Two fingers close on a box from left and right, in a robot hand that lifts 1 kg. Design one finger; it should serve on either side.

It hangs under a sliding jaw whose flat underside measures 36 mm along the jaw's travel and 40 mm across. Datum is the middle of that face. Two M3 screws come down through it, 10 mm either side of the datum along the travel, and stand out 5.5 mm. The gripping face must lie 18 mm from the datum, flush with the jaw's inner end, because the jaws close until those ends almost touch. The fingertip has to reach at least 70 mm below the jaw and get in between goods on a shelf. The drive presses with 60 N for good and 170 N for a moment, at worst right at the tip. Dry indoor use, 80 a year.

The load is a bending one that grows toward the jaw, so the finger tapers: 36 × 40 mm at the root, 11 × 22 mm at the tip, over 80 mm. Only the back and the edges lean. The gripping face stays upright, 18 mm from the middle. The shape is symmetrical across, so turned half round it fits the other jaw.

It is printed in ABS, lying on the gripping face. The layers then run along the finger, and bending does not pull them apart.

Two heat-set M3 inserts sit in 8 mm deep holes in the root. With 170 N at the tip, the finger tips about the root's outer edge, and the inner insert pulls 170 × 80 × 28 / (28² + 8²) = 450 N. That is the weak point, and a pull test has to confirm it. The steady 60 N gives 160 N.

The tip's edges are bevelled by 1 mm. A tapered pocket, 2 mm deep, lies in the gripping face.

The model, in build123d:

```python
"""Finger. Its gripping face is upright, at -x; the back tapers to the tip."""

from build123d import *

def corners(x, y):
    return [(x, y), (-x, y), (-x, -y), (x, -y)]


def shifted(points, *places):
    return [(x + dx, y + dy) for dx, dy in places for x, y in points]


def both_sides(edge):
    return [*edge, *[(-x, y) for x, y in edge[::-1]]]


INSERT_D = 4
INSERT_HOLE = 8
FINGER_ROOT, FINGER_TIP, FINGER_L = (36, 40), (11, 22), 80
FINGER_SCREWS = [(-10, 0), (10, 0)]
CUT = Mode.SUBTRACT
LOW = (Align.CENTER, Align.CENTER, Align.MIN)


def rounds(d, z0, z1, at=((0, 0),), on=Location(), mode=Mode.ADD):
    """Round bosses, or holes, from z0 to z1 above the face "on"."""
    with Locations(*[on * Pos(x, y, min(z0, z1)) for x, y in at]):
        Cylinder(d / 2, abs(z1 - z0), align=LOW, mode=mode)


def holes(d, z0, z1, at=((0, 0),), on=Location()):
    rounds(d, z0, z1, at, on, CUT)


def outline(points, radius=0, on=Plane.XY):
    """A sketch of a polygon with rounded corners."""
    turning = sum(a[0] * b[1] - b[0] * a[1] for a, b in zip(points, [*points[1:], points[0]]))
    with BuildSketch(on) as sketch:
        Polygon(*(points if turning > 0 else points[::-1]), align=None)
        if radius:
            fillet(sketch.vertices(), radius)
    return sketch.sketch


(w0, d0), (w1, d1) = FINGER_ROOT, FINGER_TIP
with BuildPart() as finger:
    loft([outline(corners(w0 / 2, d0 / 2), 2), outline(shifted(corners(w1 / 2, d1 / 2), ((w1 - w0) / 2, 0)), 2, Plane.XY.offset(-FINGER_L))])
    chamfer(finger.edges().group_by(Axis.Z)[0], 1)
    extrude(outline(both_sides([(d0 / 2 - 7, -14), (d1 / 2 - 3, 22 - FINGER_L)]), 2, Plane.YZ.offset(-w0 / 2)), amount=2, mode=CUT)
    holes(INSERT_D, 0, -INSERT_HOLE, FINGER_SCREWS)

result = finger.part
```
